The hydraulic tank of a small roller has a top of 3 mm mild steel, too thin to hold threads. We need something on it that carries the return filter and the breather, and seals.

From the filter's axis, X along the tank and Y across, in mm: the filter's body is Ø80 and hangs 230 into the tank. Its foot is 10 thick, seals on a flat face round the body, and is held by two M8 screws at Y ±58 that reach 10 below the foot. The breather has an M20 thread 12 long and sits at X 170, Y 23. The tank's walls lie at X −100, Y 78 and Y −77; beyond X 110 the last one slants inward, reaching Y −7 at X 310.

No oil may creep out along the screws. The filter weighs 2 kg and is shaken by the machine. 400 a year.

Both fittings need thread depth, so one plate serves them: S235, 12.7 thick, plasma-cut, drilled and tapped in a jig, then welded on the tank's top. The M8 screws get 10 mm of thread with 2.7 to spare, and the breather's 12 mm thread fits whole.

The top sheet is left closed under the two M8 holes, so oil can't splash up them. It is opened only for the filter and the breather. From those openings oil can still creep between sheet and plate to the M8 holes. So the weld runs right round the plate's outer edge, and the two screws go in with a threadlocker that seals against oil.

The outline follows the fittings. A Ø110 ring round an 82 bore gives the filter's seal a land 14 wide. A 30 mm wide bar, 146 long, carries the screws and stays inside the walls at Y 78 and −77. An arm 56 wide reaches to X 198 for the breather and leaves 18 of steel round its thread.

The part in build123d (millimetres):

```python
"""Oil tank flange. Welded on the top, which closes the filter's bolt holes from below.

The filter's axis lies at X 430, Y 172 here, and the underside at Z 0.
"""

from build123d import *

T13 = 12.7
OIL_FILTER_AT = (430, 172)
BREATHER_AT = (600, 195)
SIDES = (1, -1)
CUT = Mode.SUBTRACT


def circles(points, d, mode=CUT):
    """Round holes in the sketch that is being drawn."""
    with Locations(*points):
        Circle(d / 2, mode=mode)


OIL_FILTER_BORE, OIL_FILTER_BOLT = 82, 58
OIL_FILTER_BOLTS = [(OIL_FILTER_AT[0], OIL_FILTER_AT[1] + s * OIL_FILTER_BOLT) for s in SIDES]

with BuildPart() as flange:
    with BuildSketch():
        circles([OIL_FILTER_AT], OIL_FILTER_BORE + 28, Mode.ADD)
        with Locations(OIL_FILTER_AT):
            SlotCenterToCenter(2 * OIL_FILTER_BOLT, 30, rotation=90)
        with Locations(((OIL_FILTER_AT[0] + BREATHER_AT[0]) / 2 + 14, BREATHER_AT[1])):
            RectangleRounded(BREATHER_AT[0] - OIL_FILTER_AT[0] + 28, 56, 12)
        circles([OIL_FILTER_AT], OIL_FILTER_BORE)
        circles(OIL_FILTER_BOLTS, 8)
        circles([BREATHER_AT], 20)
    extrude(amount=T13)

result = flange.part
```
